Please design the cover that closes a robot's shoulder gearbox and also carries the drive that lifts the arm. Measure from the chest pivot: x outward, z up, y along the pivot, in mm.

The gearbox face is at x -28, with pilot holes for 2.9 mm tapping screws at y ±15, z -16 and -85, and a round opening of 67 about z -51. On that centre the gear's shaft ends in a 6802 bearing (15 x 24 x 5) at x -33 to -28. A potentiometer, 13 across and 6 deep, must read the shaft from behind it; its side lug is 5 wide and 2 thick.

The lift servo's cradle, 39 wide, swivels about an axis along y at x -66, z -90, on two pins with 14 mm heads. Chest plates stand at y ±26; below the pivot their outer edge is upright at x -30, from z -14 to -63. The cover swings with the gearbox, its lower end outward, 10 to 62° from the position measured here. Whatever reaches inward past that edge must pass between the plates. The lift drive pushes on the swivel with up to 240 N. Indoors; ten a year.

Two jobs meet here: a bearing cover, and a bracket for 240 N. I print both as one piece in PETG filament, lying on its side, so that the two arms lie along the layers and bend without pulling them apart. The bearing seat is bored afterwards.

The plate is 5 mm thick. Its round middle, 72 mm across, is too wide to pass between the chest plates, but stays outside their edge: it comes nearest at 10°, at x -33 cos 10° + 26.1 sin 10° = -28.0, which leaves 2 mm. A 66.6 mm spigot brings the cover to the middle of the gearbox opening, within 0.2 mm. The screws have only 0.15 mm a side in their 3.2 mm holes, so they set its final place and take the 240 N first, 60 N each across. The push acts 38 mm behind the gearbox face, so it also tips the cover about its lower edge, at z -89.5, and pulls on the two upper screws: 240 N x 38 mm / 73.5 mm / 2 = 62 N each. A 13 mm screw has 8 mm in the gearbox, so that is about 1 MPa in the plastic round its thread. Both loads are little for them.

Each arm is 5.5 mm thick, with 0.5 mm of room to the cradle inside and to the chest plate outside. At the root it is 54 mm high: 120 N x 33 mm / (5.5 x 54² / 6) = 1.5 MPa, so a window in each arm does no harm. The pin holes are 14.15 mm.

Behind the bearing, a 2 mm floor, relieved to 1.4 mm round an 8 mm hole, lets the potentiometer's shaft through. Its body sits in a round seat, and a slot for the lug stops it turning.

The model, in FreeCAD:

```python
"""Worm lid."""

import FreeCAD as App
import Part
from FreeCAD import Vector
from math import copysign, cos, radians, sin

SLIP = 0.15
LEAD_IN = 0.5
PRESS, GLUE, SPIGOT_PLAY = 0.05, 0.1, 0.4  # on the diameter: interference of a bearing; play of a glued seat; play of a spigot that screws then clamp
CLEAR = {2: 2.3, 2.2: 2.5, 2.9: 3.2, 3: 3.4, 3.5: 3.9, 4: 4.5, 4.2: 4.6, 6: 6.6, 8: 8.4}
BEARINGS = {"6808": (40, 44.5, 52, 7), "6802": (15, 17.9, 24, 5), "6803": (17, 19.9, 26, 5), "688": (8, 10.6, 16, 5), "608": (8, 12.5, 22, 7)}  # bore, inner ring, outside, width
PLATE_GAP = 52
INSIDE = PLATE_GAP / 2
POT_D = 13
POT_H = 6
POT_LUG, POT_ROOM = (5, 9, 2), 0.5  # the terminals' lug: width, reach, thickness; spare room in the lug's slot, once on its thickness and twice on its reach
CRADLE_AT = (-66, -90)
ARM_T = 5.5
ARM_R = 19
PIN_D = (14, 10)
SHOULDER_Z = -51
WORM_M = 2
WHEEL_TEETH = 30
CASE_X = (-28, 4)
CASE_Z = (-89.5, -15)
WHEEL_D = WORM_M * (WHEEL_TEETH + 3)  # over the corners of its throat
ARM_WINDOW = [(-39, -49, 2), (-56, -66, 2), (-39, -76, 2)]
LID_T, LID_SCREWS, LID_BACK = 5, [(y, z) for y in (-15, 15) for z in (-16, -85)], 2


def polar(r, angle):
    return r * cos(radians(angle)), r * sin(radians(angle))


def rod(d, a, b, y=0, z=SHOULDER_Z):
    """A cylinder along x from a to b, on the wheel's axis unless placed elsewhere."""
    return Part.makeCylinder(d / 2, abs(b - a), Vector(min(a, b), y, z), Vector(1, 0, 0))


def taper(d0, d1, a, b):
    """A cone on the wheel's axis, from diameter d0 at a to d1 at b."""
    return Part.makeCone(d0 / 2, d1 / 2, abs(b - a), Vector(a, 0, SHOULDER_Z), Vector(copysign(1, b - a), 0, 0))


def seat(d, mouth, floor):
    """A round seat with a lead-in at its mouth."""
    neck = mouth + copysign(LEAD_IN, floor - mouth)
    return taper(d + 2 * LEAD_IN, d, mouth, neck).fuse(rod(d, neck, floor))


def peg(d, root, tip):
    """A round peg or spigot with a lead-in at its tip."""
    neck = tip - copysign(LEAD_IN, tip - root)
    return rod(d, root, neck).fuse(taper(d, d - 2 * LEAD_IN, neck, tip))


def housing_seat(bearing):
    """Diameter and depth of the seat that a bearing is pressed into."""
    return BEARINGS[bearing][2] - PRESS, BEARINGS[bearing][3]


def lug_slot(a, b):
    """Keeps a potentiometer from turning, by its lug."""
    width, reach = POT_LUG[0] + GLUE, POT_LUG[1] + 2 * POT_ROOM
    return Part.makeBox(b - a, width, reach, Vector(a, -width / 2, SHOULDER_Z - reach))


def arm_plate(corners, y):
    """A polygon in x z, as thick as an arm from y upwards."""
    points = [Vector(c[0], y, c[1]) for c in corners]
    return Part.Face(Part.makePolygon(points + points[:1])).extrude(Vector(0, ARM_T, 0))


def make_arm(y):
    x0, (px, pz) = CASE_X[0] - LID_T, CRADLE_AT
    upper, lower = polar(ARM_R, 140), polar(ARM_R, -50)
    arm = arm_plate([(x0, -30), (px + upper[0], pz + upper[1]), (px + lower[0], pz + lower[1]), (x0, -84)], y)
    arm = arm.fuse(Part.makeCylinder(ARM_R, ARM_T, Vector(px, y, pz), Vector(0, 1, 0)))
    window = arm_plate(ARM_WINDOW, y)
    window = window.makeFillet(ARM_WINDOW[0][2], [e for e in window.Edges if e.BoundBox.YLength > ARM_T / 2])
    return arm.cut(window).removeSplitter()


def make_worm_lid():
    x1, x0, (px, pz) = CASE_X[0], CASE_X[0] - LID_T, CRADLE_AT
    face = x0 - LID_BACK
    half = INSIDE - 0.5

    plate = Part.makeBox(LID_T, 2 * half, -11 - CASE_Z[0], Vector(x0, -half, CASE_Z[0]))
    plate = plate.makeFillet(5, [e for e in plate.Edges if e.BoundBox.XLength > LID_T / 2])
    lid = plate.fuse(rod(72, x0, x1)).removeSplitter()
    lid = lid.fuse(taper(34, 30, x0, face)).fuse(rod(19, face, face - POT_H))
    lid = lid.fuse(peg(WHEEL_D + 1 - SPIGOT_PLAY, x1, x1 + 2))
    lid = lid.cut(rod(58, x1, x1 + 2)).removeSplitter()

    for y in (-half, half - ARM_T):
        lid = lid.fuse(make_arm(y))
    lid = lid.removeSplitter()

    cuts = [
        Part.makeCylinder((PIN_D[0] + SLIP) / 2, PLATE_GAP, Vector(px, -INSIDE, pz), Vector(0, 1, 0)),
        seat(housing_seat("6802")[0], x1, x0),
        rod(20, x0, x0 - 0.6),
        rod(8, x0, face),
        seat(POT_D + GLUE, face - POT_H, face),
        lug_slot(face - POT_H, face - POT_H + POT_LUG[2] + POT_ROOM),
    ]
    cuts += [rod(CLEAR[2.9], x0, x1, y, z) for y, z in LID_SCREWS]
    for tool in cuts:
        lid = lid.cut(tool)
    return lid.removeSplitter()


result = make_worm_lid()
Part.show(result)
```
